Design the outer cap of a headset cup. It covers a clear light guide, leaves the guide's rim visible as a lit ring, and clamps the guide and an LED board in place. There must be no screws on the outside.

Positions from the cup's centre, z outward:

- The light guide's face is at z 23.4, inside an oval opening of 66 x 54.6 whose edge ends at z 25.
- At x ±22, y 0 there are holes of 4.9 mm in the guide and 4.6 mm in the shell below it.
- The shell carries the LED board (1 mm thick) at z 16 to 17. Screws, 2 x 6, come from inside with their heads at z 16.
- Nothing may shade or touch the lit ring unevenly.
- Assemblers should not have to look which way round it goes.

Quantity: 400,000 a year.

The screws come from inside, so the cap carries its own posts. It is an ABS plate 1.8 thick, with two 4.4 mm posts reaching down through guide and shell. The posts end 0.1 mm short of the board. The board then seats on the shell, and tightening the screws pulls the cap down on the guide.

Each screw has about 5 mm in the post. The pilot stops at z 22.5, below the plate, so nothing breaks through the face.

The oval leaves 0.15 mm to the ring. An edge gate can leave 0.5 mm standing, which would touch it. I cut a flat 0.45 deep at the end of the long axis, which gives the gate 0.6 mm. The opposite end has the same flat, so the cap fits either way round.

The top edge is rounded by 0.6 mm. Plate and posts pull straight from the tool.

The model, in FreeCAD:

```python
"""Cap."""

from math import radians, tan
import FreeCAD as App
import Part
from FreeCAD import Vector

LID = 1.6
PLAY = 0.2
PILOT = 1.6
BOSS_D = 4.4
SCREW_L = 6
GATE_ROOM = 0.6
CAP_A, CAP_B, CAP_SEAT, GLOW_W, GLOW_T = 35, 29.3, 22, 2, 1.4  # the light ring
CAP_FLAT = CAP_A - GLOW_W - GATE_ROOM  # keeps the cap's gate off the ring; both ends have it, so that the cap fits either way round
CAP_SCREWS = [(-22, 0), (22, 0)]
LED_Z = 17
BOARD_T = 1


def post(d, start, end, draft=1):
    """Round bosses or holes along z, one at each of CAP_SCREWS: d across at start, and wider by the draft at end (narrower if it is negative)."""
    wide = d + 2 * (end - start) * tan(radians(draft))
    return [Part.makeCone(d / 2, wide / 2, end - start, Vector(x, y, start)) for x, y in CAP_SCREWS]


def pilot(face, seat, d=PILOT, length=SCREW_L):
    return post(d + 0.08, face - 0.5, seat + length + 0.55, -0.5)


bottom = CAP_SEAT + GLOW_T
top = bottom + LID + 0.2
ellipse = Part.Ellipse(Vector(0, 0, bottom), CAP_A - GLOW_W - 0.15, CAP_B - GLOW_W - 0.15)
plate = Part.Face(Part.Wire(ellipse.toShape())).extrude(Vector(0, 0, top - bottom))
cap = plate.common(Part.makeBox(2 * CAP_FLAT, 2 * CAP_B, top - bottom, Vector(-CAP_FLAT, -CAP_B, bottom)))
rim = [e for e in cap.Edges if all(v.Z > top - 0.01 for v in e.Vertexes)]
cap = cap.makeFillet(0.6, rim)
cap = cap.fuse(post(BOSS_D, LED_Z + PLAY / 2, CAP_SEAT + GLOW_T))  # short of the board, so that its screw draws the cap tight
cap = cap.cut(pilot(LED_Z, LED_Z - BOARD_T))

result = cap.removeSplitter()
Part.show(result)
```
